This is the housing of a small laboratory stopcock, 20,000 a year, that passes water samples and organic solvents under vacuum and is tested at 3.1 bar. Measured from the point where the flow axis crosses the plug's axis, the plug's cone is 6.3 mm across at 5 mm up, tapers 1:10 on the diameter and ends 4 mm down; its port is 2 mm, and it must be free to sink 0.5 mm. A 7 mm washer turns against the underside, 5 mm down. The plug carries a stop leg 1.5 mm thick, 3.6 to 6.2 mm out, with its foot 4.1 mm up. The leg must stop square to the flow when shut and pointing at the outlet when open, pressing with up to 190 N. The inlet is a female Luer socket that also takes locking collars, and the outlet a male Luer cone, both to ISO 594.

The washer and the stop leg both want flat faces, so I start from 10 mm square brass bar and turn only the ends. Beside the 6.3 mm seat this leaves 1.85 mm of wall at the shut stop, of which the leg can meet the outer 1.4 mm.

One quarter of the top is milled down to 3.6 mm above the flow axis, 0.5 mm under the leg's foot, so the plug can sink. That floor also clears the outlet's 6.8 mm collar. The recess walls stand 0.75 mm off the plug's axis, half the leg's thickness, which gives exactly 90 degrees. Their inside corner disappears into the seat.

The seat is bored after the 2 mm passage, then lapped. It stops 3.6 mm down in a 5.7 mm undercut; the cone overruns it and wears no ledge in it.

The male cone is 3.95 mm at its tip, and the socket 4.3 mm at its mouth and 8 mm deep. The inlet's flange is 7.75 mm across, with flats 5.6 mm apart that leave two locking lugs. The seat is masked for plating.

The part in OpenSCAD (millimetres):

```openscad
// Body.

$fn = 96;
eps = 0.01;
arc_steps = 6; // segments in each rounded corner of the profile

bar = 10; // drawn square bar
bar_r = 0.4;
top = bar / 2;
inlet_x = -13.2;
outlet_x = 17;
block_x = 4.75; // both ends of the block are alike
shoulder_d = 9.7;
block_bevel = 40;
blank_d = 14; // clears the bar's corners
bevel_x = block_x - (blank_d - shoulder_d) / 2 * tan(block_bevel);
collar_x = 7.3;
collar_d = 6.8;
barrel_d = 5.5;
edge_r = 0.3;
root_r = 0.25;
lug_d = 7.75; // Luer lock lugs, which run in an ISO 594-2 collar's thread
lug_flats = 5.6;
lip_h = 0.5;
lug_front = 0.4;
lug_land = 0.2;
lug_back = 0.3;
rim_x = inlet_x + lip_h + lug_front;
barrel_x = rim_x + lug_land + lug_back;
luer_taper = 0.06;
male_d = 3.95; // male Luer, ISO 594-1, at the tip
male_root_d = male_d + luer_taper * (outlet_x - collar_x);
female_d = 4.3; // female Luer, ISO 594-1
female_depth = 8;
female_end_d = female_d - luer_taper * female_depth;
bore_d = 2; // passage and port
drill_point = tan(90 - 118 / 2);
socket_x = inlet_x + female_depth;
passage_x = socket_x + (female_end_d - bore_d) / 2 * drill_point;
seat_d = 6.3; // at the top face
seat_taper = 0.1;
seat_end = -3.6; // the cone ends in an undercut, so that it wears no ledge in the seat
undercut_d = 5.7;
undercut_run = 0.5;
recess_z = 3.6; // floor of the quarter recess, whose two walls stop the lever
lever_t = 1.5;

// Diameter of seat and plug at height z.
function cone_d(z) = seat_d + seat_taper * (z - top);

// Corners of the turned profile: [x, radius from the axis, corner rounding]
socket = [
    [passage_x, bore_d / 2, 0],
    [socket_x, female_end_d / 2, 0],
    [inlet_x, female_d / 2, root_r]
];
flange = [
    [inlet_x, barrel_d / 2, root_r],
    [inlet_x + lip_h, barrel_d / 2, 0],
    [rim_x, lug_d / 2, 0],
    [rim_x + lug_land, lug_d / 2, 0]
];
barrel = [
    [barrel_x, barrel_d / 2, 0],
    [-collar_x, barrel_d / 2, root_r],
    [-collar_x, collar_d / 2, edge_r],
    [-block_x, collar_d / 2, root_r],
    [-block_x, shoulder_d / 2, 0],
    [-bevel_x, blank_d / 2, 0]
];
outlet = [
    [bevel_x, blank_d / 2, 0],
    [block_x, shoulder_d / 2, 0],
    [block_x, collar_d / 2, root_r],
    [collar_x, collar_d / 2, root_r],
    [collar_x, male_root_d / 2, root_r],
    [outlet_x, male_d / 2, edge_r],
    [outlet_x, bore_d / 2, 0]
];

// Seat profile: [radius, z]
seat = [
    [cone_d(top + eps) / 2, top + eps],
    [cone_d(seat_end) / 2, seat_end],
    [undercut_d / 2, seat_end - undercut_run],
    [undercut_d / 2, -top - eps]
];

function unit(v) = v / norm(v);

// Arc that rounds corner p, on the way from point a to point b.
function corner_arc(a, p, b, r) =
    let (
        u = unit(a - p),
        v = unit(b - p),
        half = acos(u * v) / 2,
        centre = p + unit(u + v) * r / sin(half),
        start = p + u * r / tan(half) - centre,
        from = atan2(start.y, start.x),
        sweep = sign(cross(v, u)) * (180 - 2 * half)
    )
    [for (i = [0 : arc_steps])
        let (t = from + sweep * i / arc_steps)
        centre + r * [cos(t), sin(t)]];

// The points of an outline with rounded corners.
function rounded_outline(corners) =
    let (
        n = len(corners),
        points = [for (c = corners) [c[0], c[1]]]
    )
    [for (i = [0 : n - 1])
        each corners[i][2] == 0
            ? [points[i]]
            : corner_arc(points[(i + n - 1) % n], points[i], points[(i + 1) % n], corners[i][2])];

// Turned ends and passage
module turned_blank() {
    rotate([0, 90, 0])
        rotate_extrude()
            polygon([for (p = rounded_outline(concat(socket, flange, barrel, outlet))) [p.y, p.x]]);
}

// Faces of the square bar
module square_bar() {
    translate([inlet_x - eps, 0, 0])
        rotate([0, 90, 0])
            linear_extrude(height = outlet_x - inlet_x + 2 * eps)
                offset(r = bar_r)
                    square(bar - 2 * bar_r, center = true);
}

module lug_flat_cuts() {
    flat_y = (bar + lug_flats) / 4;
    for (y = [-flat_y, flat_y])
        translate([(inlet_x + barrel_x) / 2, y, 0])
            cube([barrel_x - inlet_x, (bar - lug_flats) / 2, bar], center = true);
}

module stop_recess() {
    translate([-lever_t / 2, lever_t / 2 - bar, recess_z])
        cube(bar);
}

// Seat and its undercut
module seat_bore() {
    rotate_extrude()
        polygon(concat([[0, top + eps]], seat, [[0, -top - eps]]));
}

module body() {
    difference() {
        intersection() {
            turned_blank();
            square_bar();
        }
        lug_flat_cuts();
        stop_recess();
        seat_bore();
    }
}

body();
```
